A round serving robot has an open slot all round its base for a laser scanner, and this piece is the floor of that slot: it must carry off whatever drips from the cover above, so that it falls outside the skirt below, and it should throw little light back at the scanner. Measured from the robot's axis and the top of the steel deck on which it lies (226 mm radius), the cover's lower edge is 22 mm up at 232 to 235 mm radius, and the skirt's top edge is 4 mm down at 238.5 mm outer radius. Through it pass four spacers at (±85, ±85) with 15 mm necks, whose 22 mm shoulders sit 3 mm above the deck, two 40 mm cable tubes at (135, ±45) and the scanner's 50 mm head at (-170, 0); 1,000 a year.

Drips land at 232 to 235 mm radius, so the floor has to be falling there already. I keep it flat over the deck and let it drop 3.5 mm over the last 14 mm, a slope of 14 degrees.

It then turns down into a rim of 242.5 mm radius, which laps 3.7 mm over the skirt's top edge. Water leaves the rim about 4 mm outside the skirt, and inside it the skirt has 1 mm of room.

A shallow dish this wide suits vacuum forming: one simple tool, with a little draft on the rim. Black ABS keeps the slot dark. The wall is 3 mm, as long as the spacers' necks, so their shoulders hold the floor down and it needs no screws.

The openings are routed afterwards: 16 mm for the necks, 40.2 mm for the tubes, which are a close fit, and 54 mm for the scanner, which has about 2 mm all round.

CAD program (build123d, mm):

```python
"""Slot floor."""

import math
from functools import cache
from build123d import *

WALL = 3
SKIRT_TOP = 214
SLOT_Z = 221
SLOT_FLOOR, SKIRT_LAP = [(228.5, SLOT_Z, 20), (242.3, 217.5, 4), (243, 190, 0)], 3.7  # its floor falls outward from under the cover's edge, and laps over the skirt
POST_AT = 85
SPACER_NECK = 15
LIDAR_X = -170
LIDAR_HOLE = 54
CHIMNEY_AT = (135, 45)
CHIMNEY_D = 40
SIDES = (-1, 1)
DOWN = (0, 0, -1)


def corners(x, y, at=(0, 0)):
    """The four mirror images of a point about a centre."""
    return [(at[0] + i * x, at[1] + j * y) for i in SIDES for j in SIDES]


def blended(points):
    """A closed outline through (x, y, blend radius)."""
    with BuildSketch() as outline:
        with BuildLine():
            FilletPolyline(*[p[:2] for p in points], radius=[p[2] for p in points], close=True)
        make_face()
    return outline.sketch


def inset_corners(points, inset):
    """The outline (x, y, blend) moved inward by inset; its blends stay concentric."""
    way = math.copysign(1, sum(a[0] * b[1] - b[0] * a[1] for a, b in zip(points, points[1:] + points[:1])))
    moved = []
    for before, here, after in zip(points[-1:] + points[:-1], points, points[1:] + points[:1]):
        a, b = (Vector(here[:2]) - Vector(before[:2])).normalized(), (Vector(after[:2]) - Vector(here[:2])).normalized()
        at = Vector(here[:2]) + Vector(-a.Y - b.Y, a.X + b.X) * (way * inset / (1 + a.dot(b)))
        moved.append((at.X, at.Y, here[2] and here[2] - inset * math.copysign(1, way * a.cross(b).Z)))
    return moved


def dish(profile, inset=0):
    """The solid of revolution under a shell's profile (radius, height, blend), less inset all round."""
    whole = inset_corners(profile + [(-r, z, blend) for r, z, blend in reversed(profile)], inset)
    half = whole[:len(profile)]
    with BuildPart() as body:
        with BuildSketch(Plane.XZ):
            add(blended([(0, half[0][1], 0), *half, (0, half[-1][1], 0)]))
        revolve(axis=Axis.Z)
    return body.part


def slab(z0, z1):
    """All that lies between two heights."""
    return Solid.make_box(800, 800, z1 - z0, Plane((-400, -400, z0)))


def drilled(points, diameter, depth, way=DOWN):
    """Holes from these points along way, as solids to cut away."""
    return [Solid.make_cylinder(diameter / 2, depth, Plane(p, z_dir=way)) for p in points]


def at_height(points, z):
    return [(x, y, z) for x, y in points]


POSTS = corners(POST_AT, POST_AT)
CHIMNEYS = [(CHIMNEY_AT[0], s * CHIMNEY_AT[1]) for s in SIDES]
FLOOR_HOLES = [([(LIDAR_X, 0)], LIDAR_HOLE), (CHIMNEYS, CHIMNEY_D + 0.2), (POSTS, SPACER_NECK + 1)]


def slot_dish(profile, rim, openings):
    """A black dish from its flat face down to the height of its rim."""
    top = profile[0][1] + 1
    with BuildPart() as piece:
        add(dish(profile))
        add(dish(profile, WALL), mode=Mode.SUBTRACT)
        add(slab(rim, top), mode=Mode.INTERSECT)
        for points, diameter in openings:
            add(drilled(at_height(points, top), diameter, 6), mode=Mode.SUBTRACT)
    return piece.part


@cache
def make_slot_floor():
    """Sheds what drips from the cover down the outside of the skirt, whose top edge stands in its rim. The top of the deck is z = 218."""
    return slot_dish(SLOT_FLOOR, SKIRT_TOP - SKIRT_LAP, FLOOR_HOLES)


result = make_slot_floor()
```
